The frame of a hand-cranked breast drill carries two crossing shafts and takes the user's push. Datum: where the axes cross at 90°. "Forward" is toward the bit, "out" along the crank.

- Spindle: 9.96 mm journal, shim face at 56 forward, socket from 82.5; 7.96 mm tail. A 7.7 mm thrust pad sits on a face at 7 forward.
- Crank shaft: 11.96 mm journal between a gear hub at 28.95 and an arm at 49.6 out, 0.15 mm end play; 9.96 mm inner end reaches 8 past the datum.
- Gear: 57 mm across, from 7 out, rim back at 25. Pinion: 39 mm across, from 21 forward.
- Crank sweeps at 48.9 out.
- Breast plate: hub face 148 back, 16 mm hole 17.5 deep, 3 mm pin 8 mm in, at 45° to the crank.
- Loads: 500 N feed, 25 mm off axis; 100 N on the handle, 116 out.
- One hand steadies it; bearings need oil.
- 1,000 a year; no forging dies.

A thousand frames pay for a sand pattern but not for dies, so this is grey iron, parted in the plane of the bow, with 2° of draft and no cores.

The feed goes straight down the stem and a 15 mm post to the thrust face. The bow, 12 × 11.5 mm, therefore only holds the two bosses in place. It passes 7 mm behind the gear's rim and stays 5 mm below the crank's sweep. A dished lobe beside it takes the thumb.

The post's block is faced at 6.5 mm, half a millimetre clear of the gear, and steadies the crank's inner end. Each inner bore is smaller than the boss in front of it, so both are reamed from outside in one set-up. Between thrust face and crank bore 2 mm of iron remains at the thinnest point.

The plate's spigot is 15.96 mm thick. A 12.5 N m lean gives 46 MPa across its pin hole. Three 2 mm holes let oil into three of the bearings; the crank's inner one takes it at its open end.

The model, in CadQuery:

```python
"""Frame."""

from math import cos, radians, sin, sqrt, tan
import cadquery as cq

RUN = 0.04  # clearance of a journal, off the shaft
EDGE = 0.5
JOURNAL_D, CRANK_JOURNAL_D = 10, 12
PIN_D = 3
PIN_ANGLE = 45
OIL_D = 2
POINT, CARBIDE_POINT = tan(radians(31)), tan(radians(20))  # height of a drill's point for each mm of its radius
DRAFT = 2
BLEND, BOW_EDGE = 2.5, 1
NOSE_D, NOSE_FROM, NOSE_TO = 22, 56, 78
BOSS_D, BOSS_FROM, BOSS_TO = 20, 29, 49.5
BOW_T, BOW_IN, BOW_OUT = 12, 32, 43.5
BOW_CORNERS = ((-74, BOW_OUT, 33), (-60, BOW_IN, 22), (36.5, BOW_IN, 12), (50, BOW_OUT, 28))  # x, reach, radius
REST_AT, REST_R, REST_ARC, REST_NOTCH_R = (53, -28), 14, 175, 3  # thumb rest
DISH_AT, DISH_R, DISH_L, DISH_WEB = (60, -27), 22, 40, 4.5
POST_D, POST_END, BLOCK, BLOCK_ROUND = 15, 20, 18, 12.5  # centre post and its squared block
POST_FLAT, FACING_D, FACING_AT = 6.5, 63, (-5, 19)  # a disc cutter faces the block toward the gear
TAIL_BORE_END = 7  # flat bottomed
NOSE_OIL_X = 66
POST_OIL_X, BOSS_OIL_Y = 11.5, 39  # oil holes on the far side and underneath
BODY_D, BODY_FROM, BODY_TAPER_L = 22, 31.5, 8
BULGE = ((55, BODY_D / 2), (62, 12.7), (68.5, 10.3))  # x, radius
BULGE_COVES = (8, 4)
FRONT_BEAD = (BULGE[-1], (72, 11.6), (76, 9.4))
STEM = (FRONT_BEAD[-1], (110, 9.9), (133, 12.1))
WIDE_BEAD = (STEM[-1], (137.5, 13.9), (142, 12.5))
NARROW_BEAD = (WIDE_BEAD[-1], (144.5, 13.4), (147, 11.5))
SHOULDER = 148
SPIGOT_D, SPIGOT_L, SPIGOT_EDGE, PLATE_PIN_Z = 16, 16, 1, 8  # carries the breast plate
TAIL_D = 8
OIL_HOLES = ((cq.Plane((-NOSE_OIL_X, 0, 0), (1, 0, 0), (0, 0, 1)), NOSE_D),
             (cq.Plane((-POST_OIL_X, 0, 0), (1, 0, 0), (0, 1, 0)), POST_D),
             (cq.Plane((0, -BOSS_OIL_Y, 0), (1, 0, 0), (0, 0, -1)), BOSS_D))  # from a bearing's axis outward, and its outside diameter


def reamed(d, depth, slope):
    """A bore with a lead-in, from z = 0 upward."""
    return (
        cq.Workplane("XZ")
        .polyline([(0, 0), (d / 2 + EDGE, 0), (d / 2, EDGE * slope), (d / 2, depth), (0, depth)])
        .close()
        .revolve(360, (0, 0, 0), (0, 1, 0))
    )


def round_corner(sketch, corner, radius):
    """Fillet the sketch's corner nearest to a point."""
    return sketch.vertices(cq.selectors.NearestToPointSelector((*corner, 0))).fillet(radius).reset()


def make_bow():
    """The bow with its thumb rest, which is dished on both sides."""
    corners = [(x, -reach) for x, reach, _ in BOW_CORNERS]
    ends = [(x, 0) for x, _ in corners]
    plan = cq.Sketch().polygon(
        [ends[0], corners[0], corners[3], ends[3], ends[2], corners[2], corners[1], ends[1], ends[0]]
    )
    for x, reach, radius in BOW_CORNERS:
        plan = round_corner(plan, (x, -reach), radius)

    rest_x, rest_y = REST_AT
    turn = radians(180 + REST_ARC)
    lobe_end = (rest_x + REST_R * cos(turn), rest_y + REST_R * sin(turn))
    back_l = -rest_y + 2
    lobe = (
        cq.Workplane("XY")
        .moveTo(rest_x - REST_R, rest_y)
        .threePointArc((rest_x, rest_y - REST_R), lobe_end)
        .lineTo(lobe_end[0] - back_l * sin(turn), lobe_end[1] + back_l * cos(turn))
        .lineTo(rest_x - REST_R / 2, 0)
        .close()
    )
    plan = plan.face(lobe.val()).clean()
    notch = radians(180 + REST_ARC / 4)
    plan = round_corner(plan, (rest_x + REST_R * cos(notch), rest_y + REST_R * sin(notch)), REST_NOTCH_R)

    dish = (
        cq.Workplane("XY", origin=(*DISH_AT, DISH_WEB / 2 + DISH_R))
        .moveTo(0, -DISH_L)
        .ellipseArc(DISH_R, DISH_L, -90, 90)
        .close()
        .revolve(360, (0, 0, 0), (0, 1, 0))
    )
    bow = cq.Workplane("XY").placeSketch(plan).extrude(BOW_T / 2, taper=DRAFT).cut(dish)
    return (
        bow.faces()
        .filter(lambda f: abs(f.normalAt().z) < 0.1 and f.Center().y < -2)
        .edges()
        .filter(lambda e: e.BoundingBox().zmin > 1)
        .fillet(BOW_EDGE)
        .mirror("XY", union=True)
    )


def make_frame_casting():
    """Front boss, post, body and stem on one axis, with the bow and the crank boss."""
    outline = cq.Workplane("XY").moveTo(*BULGE[0])
    for _, middle, end in (BULGE, FRONT_BEAD, STEM, WIDE_BEAD, NARROW_BEAD):
        outline = outline.threePointArc(middle, end)
    outline = (
        outline.lineTo(SHOULDER, NARROW_BEAD[-1][1])
        .lineTo(SHOULDER, 0)
        .lineTo(-POST_END, 0)
        .lineTo(-POST_END, POST_D / 2)
        .lineTo(BODY_FROM - BODY_TAPER_L, POST_D / 2)
        .lineTo(BODY_FROM, BODY_D / 2)
        .close()
    )
    profile = cq.Sketch().face(outline.val())
    for corner, radius in zip((BULGE[0], BULGE[-1]), BULGE_COVES):
        profile = round_corner(profile, corner, radius)

    body = cq.Workplane("XY").placeSketch(profile).revolve(360, (0, 0, 0), (1, 0, 0))
    nose = cq.Workplane("YZ", origin=(-NOSE_TO, 0, 0)).circle(NOSE_D / 2).extrude(NOSE_TO - NOSE_FROM)
    boss = cq.Workplane("XZ", origin=(0, -BOSS_FROM, 0)).circle(BOSS_D / 2).extrude(BOSS_TO - BOSS_FROM)
    rounds, bow = body.union(nose).union(boss), make_bow()
    casting = rounds.union(bow)

    def is_joint(edge):
        """Whether an edge lies on both the rounds and the bow."""
        middle = cq.Vertex.makeVertex(*edge.positionAt(0.5).toTuple())
        return middle.distance(rounds.val()) < 1e-3 and middle.distance(bow.val()) < 1e-3

    for low, high in ((BODY_FROM, SHOULDER), (-BOSS_D, BOSS_D), (-NOSE_TO, -NOSE_FROM)):
        casting = casting.edges().filter(lambda e: low < e.Center().x < high and is_joint(e)).fillet(BLEND)

    block = (
        cq.Workplane("XY")
        .rect(2 * POST_END, BLOCK)
        .extrude(BLOCK / 2, taper=DRAFT)
        .mirror("XY", union=True)
        .intersect(cq.Workplane("XY").sphere(BLOCK_ROUND, direct=(1, 0, 0)))
    )
    return casting.union(block)


end, r = SHOULDER + SPIGOT_L, (SPIGOT_D - RUN) / 2
root = SPIGOT_EDGE * (1 - sqrt(0.5))
spigot = (
    cq.Workplane("XY")
    .moveTo(SHOULDER + SPIGOT_EDGE, r)
    .threePointArc((SHOULDER + root, r + root), (SHOULDER, r + SPIGOT_EDGE))
    .lineTo(SHOULDER, 0)
    .lineTo(end, 0)
    .lineTo(end, r - SPIGOT_EDGE)
    .lineTo(end - SPIGOT_EDGE, r)
    .close()
    .revolve(360, (0, 0, 0), (1, 0, 0))
)
frame = make_frame_casting().union(spigot)

pin_direction = (0, cos(radians(PIN_ANGLE)), sin(radians(PIN_ANGLE)))
pin_plane = cq.Plane((SHOULDER + PLATE_PIN_Z, 0, 0), (1, 0, 0), pin_direction)
frame = frame.cut(cq.Workplane(pin_plane).cylinder(SPIGOT_D, PIN_D / 2))

facing = (
    cq.Workplane("XZ", origin=(0, -POST_FLAT, 0))
    .center(*FACING_AT)
    .circle(FACING_D / 2)
    .extrude(BLOCK / 2)
)
frame = frame.cut(facing)

for mouth, *bore in ((cq.Plane.YZ((-NOSE_TO, 0, 0)), JOURNAL_D, NOSE_TO - NOSE_FROM, POINT),
                     (cq.Plane.YZ((-POST_END, 0, 0)), TAIL_D, POST_END - TAIL_BORE_END, CARBIDE_POINT),
                     (cq.Plane.ZX((0, -BOSS_TO, 0)), CRANK_JOURNAL_D, BOSS_TO - BOSS_FROM, POINT),
                     (cq.Plane.ZX((0, -POST_FLAT, 0)), JOURNAL_D, BLOCK, CARBIDE_POINT)):
    frame = frame.cut(cq.Workplane(obj=reamed(*bore).val().moved(mouth.location)))

for plane, d in OIL_HOLES:
    frame = frame.cut(cq.Workplane(plane).circle(OIL_D / 2).extrude(d))

result = frame
```
